Water and oil must not get under a motor's power connector, which is screwed over an opening in the housing. Take x across the motor and y toward the shaft's end, from the middle of the contacts.

- Joint face: x from -19.5 to 19.5 mm, y from -20.5 to 10.
- Opening: 26.6 mm wide from y = 3.5 to -8.5, then 22 mm wide to -17.5.
- Screws, M2.5: x = 16.3 and -16.3, at y = 7 and -15.
- Hard pads under the connector hold the faces 1.5 mm apart. They fill the corners beyond x = 15.2 either way, above y = 4.5 and below -12.
- A hollow in the connector's underside, open toward the seal: x from -1.8 to 11.3 (to the right seen from behind the motor), y from 4.4 to 7.
- The seal must place itself while the connector is lowered.
- IP67; 20,000 a year.

The pads fix the gap at 1.5 mm, so the seal's free thickness sets the squeeze. I take 2 mm sheet, which gives 25%. NBR stands oil, and at 50 Shore A it is soft enough for four M2.5 screws and a plastic plate. A flat shape needs only a steel-rule die.

The seal runs inside the screws, so their holes need no sealing of their own. Its body is 29.4 mm wide and follows the joint face front and rear. The hole is 0.2 mm larger than the opening all round. That doesn't keep the rubber quite out of it: squeezed by 25%, a rim spreads at each edge by about a sixth of its width, which is 0.5 mm at the rear and 0.9 mm at the sides. The little that hangs in can touch only the connector's plastic, and does no harm.

Between the pads, two ears reach out to a width of 38 mm. With 0.4 mm to the pads at each end, they keep the gasket in place. The rim is narrowest by the opening's front corners, at about 2 mm. In front of the connector's hollow, 3 mm of it is still pressed.

The model, in build123d:

```python
"""Power gasket. Soft sheet, 50 Shore A, round the opening and inside the screws; two ears between the connector's pads place it."""

from build123d import *

GASKET_T = 2
FRAME_END = 67.5
PEDESTAL_W = 39
PEDESTAL_END = 98
WINDOW_W = 26.6
WINDOW_Z = (74, 86)
LEDGE_W = 22
LEDGE_END = 95
PIN_ROW_Z = 77.5
PAD_X = 15.2
PAD_Z = (73, 89.5)


def outline(points, plane=Plane.XY):
    """A closed sketch through points; a third number rounds that corner."""
    corners = [p[:2] for p in points]
    if sum(a[0] * b[1] - b[0] * a[1] for a, b in zip(corners, corners[1:] + corners[:1])) < 0:
        corners.reverse()
    with BuildSketch(plane) as shape:
        Polygon(*corners, align=None)
        for point in (p for p in points if len(p) == 3):
            fillet(shape.vertices().sort_by_distance((*point[:2], 0))[0], point[2])
    return shape.sketch


def patch(x0, x1, y0, y1, z, corner=0):
    """A rectangle at height z."""
    return outline([(x, y, corner) if corner else (x, y) for x, y in ((x0, y0), (x1, y0), (x1, y1), (x0, y1))], Plane.XY.offset(z))


def well_outline(out=0):
    """The opening under the power connector, larger by out all round. Its y is counted from the motor's mounting face, so all of it is negative."""
    window, ledge, front, step, end = WINDOW_W / 2 + out, LEDGE_W / 2 + out, out - WINDOW_Z[0], -WINDOW_Z[1] - out, -LEDGE_END - out
    side = [(window, front, 2), (window, step, 1.2), (ledge, step, 0.9), (ledge, end, 2)]
    return outline(side + [(-x, y, corner) for x, y, corner in side[::-1]])


PLATE_Y = (PIN_ROW_Z - PEDESTAL_END, PIN_ROW_Z - FRAME_END)
PAD_Y = (PIN_ROW_Z - PAD_Z[1], PIN_ROW_Z - PAD_Z[0])

half, ear = PAD_X - 0.5, PEDESTAL_W / 2 - 0.5
with BuildPart() as gasket:
    with BuildSketch():
        add(patch(-half, half, *PLATE_Y, 0, 1))
        add(patch(-ear, ear, PAD_Y[0] + 0.4, PAD_Y[1] - 0.4, 0, 1))
        with Locations((0, PIN_ROW_Z)):
            add(well_outline(0.2), mode=Mode.SUBTRACT)
    extrude(amount=GASKET_T)

result = gasket.part
```
